Design the support on which a 40.5 kV fuse link's three silver strips are wound.

- Datum: mid-length, on the axis.
- Strips: 2.8 x 0.175 mm, wound as six-sided helices, 42 mm across flats inside, 3 mm bends, 36 mm lead. They start 120° apart, so one crosses each corner every 12 mm; neighbouring corners are shifted by 6 mm. The last crossings are at ±219 mm.
- Holes in the strips reach 8.5 mm either side of the middle of each flat. Quartz sand must reach both faces there.
- End collars: six-sided cups, 41 mm across flats inside with 2.5 mm corners, 13.5 mm deep. Their floors are at ±235 mm and meet the walls in a 1.5 mm radius.
- A coiled wire through the middle needs 10.5 mm clear.
- Surrounding tube: 57 mm bore; sand fills the gap.
- Strips run at an estimated 210 °C. In a fault they arc, with 40.5 kV between the collars.
- 20,000 a year.

Sand can only quench an arc that it touches, so the strips need support at their corners and nowhere else. Six ribs, 3 mm wide, touch about 3 mm in every 25 mm of strip. The 24 mm hub leaves 9 mm of sand behind each flat.

Cordierite insulates when hot, and its low expansion helps it to bear the sudden heat of an arc. The star is extruded with its 12 mm bore, so the ribs run straight. 

- **Grooves:** 222, cut before firing, 1.2 mm below the 50 mm rib tips. Their floors follow the strip's 3 mm bend. They are 8 mm wide, which leaves about 2.2 mm each side of the sloping strip, as much as 1% of firing scatter moves the last groove.
- **Ends:** the same scatter is 4.7 mm over the 470 mm length, so they are ground after firing. The 45.3 mm seats leave about 0.2 mm for cement at the rib edges.

The model, in FreeCAD:

```python
"""Star core. Each rib is grooved where an element crosses it; the ends are ground for the collars, which takes off stock."""

import FreeCAD as App
import Part
from FreeCAD import Vector
from math import asin, cos, pi, sin

CORE_L, CORE_D, CORE_HUB, CORE_BORE = 470, 50, 24, 12
CORE_SEAT_D, CORE_SEAT_L, CORE_CHAMFER = 45.3, 14.5, 1.5
RIBS, RIB_W, RIB_FILLET, GROOVE_W = 6, 3, 1.5, 8  # the grooves leave room for 1% of scatter in firing
COLLAR_AF = 42
COLLAR_CORNER = 3
ELEMENTS = 3
LEAD = 36
SPANS = 77
RIB_ANGLE = 360 / RIBS
RISE = LEAD / RIBS
FIRST_SPAN = -(SPANS - 1) * RISE / 2
O, Z = Vector(0, 0, 0), Vector(0, 0, 1)
SPAN_PLACES = [App.Placement(Vector(0, 0, FIRST_SPAN + i * RISE), App.Rotation(Z, i * RIB_ANGLE)) for i in range(SPANS)]
stock = 0


def arc(centre, radius, start, stop):
    points = [centre + Vector(radius * cos(a), radius * sin(a), 0) for a in (start, (start + stop) / 2, stop)]
    return Part.Arc(*points).toShape()


end, seat, step = CORE_L / 2 + stock, CORE_SEAT_D / 2 + stock, CORE_L / 2 - CORE_SEAT_L
corner = App.Placement(O, App.Rotation(Z, RIB_ANGLE / 2)) * App.Placement(
    Vector((COLLAR_AF / 2 - COLLAR_CORNER) / cos(pi / RIBS), 0, RISE / 2), App.Rotation())
crossings = [App.Placement(O, App.Rotation(Z, n * 360 / ELEMENTS)) * span * corner
             for span in SPAN_PLACES[1:-2] for n in range(ELEMENTS)]

# its floor is rounded to the ribbon's bend
groove = Part.makeBox(2 * COLLAR_CORNER, 1.5 * RIB_W, GROOVE_W, Vector(0, -0.75 * RIB_W, -GROOVE_W / 2))
bend = Part.makeCylinder(COLLAR_CORNER, GROOVE_W, Vector(0, 0, -GROOVE_W / 2))
groove = groove.cut(bend.rotated(O, Z, 180))

# one rib along x, with its fillets and the hub up to the next rib
fillet_y = RIB_W / 2 + RIB_FILLET
fillet_r = CORE_HUB / 2 + RIB_FILLET
fillet_x = (fillet_r**2 - fillet_y**2) ** 0.5
fillet_angle = asin(fillet_y / fillet_r)
root_low, root_high = Vector(fillet_x, -RIB_W / 2, 0), Vector(fillet_x, RIB_W / 2, 0)
tip_low, tip_high = Vector(CORE_D, -RIB_W / 2, 0), Vector(CORE_D, RIB_W / 2, 0)
rib = [
    arc(Vector(fillet_x, -fillet_y, 0), RIB_FILLET, pi - fillet_angle, pi / 2),
    Part.makeLine(root_low, tip_low),
    Part.makeLine(tip_low, tip_high),
    Part.makeLine(tip_high, root_high),
    arc(Vector(fillet_x, fillet_y, 0), RIB_FILLET, -pi / 2, fillet_angle - pi),
    arc(O, CORE_HUB / 2, fillet_angle, 2 * pi / RIBS - fillet_angle),
]
star = Part.Face(Part.Wire([edge.rotated(O, Z, (i + 0.5) * RIB_ANGLE) for i in range(RIBS) for edge in rib]))
core = star.translated(Vector(0, 0, -end)).extrude(Vector(0, 0, 2 * end))

half = [(CORE_D / 2, step), (seat, step),
        (seat, end - CORE_CHAMFER), (seat - CORE_CHAMFER, end), (CORE_BORE / 2, end)]
outline = [Vector(x, 0, z) for x, z in half] + [Vector(x, 0, -z) for x, z in reversed(half)]
turned = Part.Face(Part.makePolygon(outline + outline[:1])).revolve(O, Z, 360)
core = core.common(turned).removeSplitter()
core = core.cut([groove.transformed(place.toMatrix()) for place in crossings])

result = core
Part.show(result)
```
